- Closes a locking pin's hole from below on a tool changer's arm, supports the pin's spring and guides the pin's foot.
- Depths are measured down from the arm's flat underside, on the pin's vertical axis.
- Arm: M18 × 1.5 thread, 10 mm deep.
- Pin: 11.9 mm foot, its end 10 mm down at rest; it rises up to 14 mm and returns at every change, once a minute.
- Spring: 11 mm outside, 15 mm long when pressed, standing on a floor 25 mm down; about 23 N.
- Side load from the pin's foot: about 55 N, near the arm's underside.
- Neighbour: a round cap, 76 mm across and 6 mm thick, lies on the underside with its centre 50.7 mm away.
- Coolant and chips run down into the hole. A fitter must be able to remove the part from below to change the spring.
- 600 pieces a year.

This is a screwed-in cup with a 12 mm bore, which guides the 11.9 mm foot and the 11 mm spring alike. It is turned from C45 and blackened; about 2 mm of wall remains under the M18 thread, enough for 55 N from the side.

The cap next to it decides the outside. Beside the cap there is room for a radius of 12.7 mm, so the neck is 22 mm across and passes it by 1.7 mm. The neck's shoulder seats on the arm and so fixes the depth of the spring's floor. The 40 mm head begins 9 mm down, 3 mm below the cap, and has two 4 mm holes on a 28 mm circle for a pin spanner.

The cup is the lowest point of the hole, so coolant gathers there. A 4 mm hole through the 4 mm floor drains it and lets air in and out. Without it the pin, with only 0.12 mm of clearance, would have to pump trapped liquid at each stroke.

The model, in CadQuery:

```python
"""Spring cup. z points up from the arm's upper face, so the underside is at z = -25."""

import cadquery as cq

ARM_T = 25
PIN_BODY = 12
PIN_SPRING_Z = -50
CUP_D = 40
CUP_THREAD = 18
CUP_DRAIN = 4
CUP_BOTTOM = PIN_SPRING_Z - 4
CUP_HOLES = [(14, 0), (-14, 0)]

# (radius, z) along the stepped outside, its sharp corners chamfered
CUP = [
    (0, CUP_BOTTOM),
    (CUP_D / 2 - 1, CUP_BOTTOM),
    (CUP_D / 2, CUP_BOTTOM + 1),
    (CUP_D / 2, -ARM_T - 10),
    (CUP_D / 2 - 1, -ARM_T - 9),
    (11, -ARM_T - 9),
    (11, -ARM_T - 0.5),
    (10.5, -ARM_T),
    (CUP_THREAD / 2 - 0.8, -ARM_T),
    (CUP_THREAD / 2 - 0.8, -ARM_T + 2),
    (CUP_THREAD / 2 - 0.5, -ARM_T + 2),
    (CUP_THREAD / 2, -ARM_T + 2.5),
    (CUP_THREAD / 2, -ARM_T + 7),
    (CUP_THREAD / 2 - 0.5, -ARM_T + 7.5),
    (0, -ARM_T + 7.5),
]

cup = (
    cq.Workplane("XZ")
    .polyline(CUP)
    .close()
    .revolve(360, (0, 0), (0, 1))
    .copyWorkplane(cq.Workplane("XY"))
    .circle(PIN_BODY / 2)
    .cutBlind(PIN_SPRING_Z)
    .circle(CUP_DRAIN / 2)  # lets coolant out and air in
    .cutBlind(CUP_BOTTOM)
    .copyWorkplane(cq.Workplane("XY", origin=(0, 0, CUP_BOTTOM)))
    .pushPoints(CUP_HOLES)  # for a pin spanner
    .circle(4 / 2)
    .cutBlind(4)
)

result = cup
```
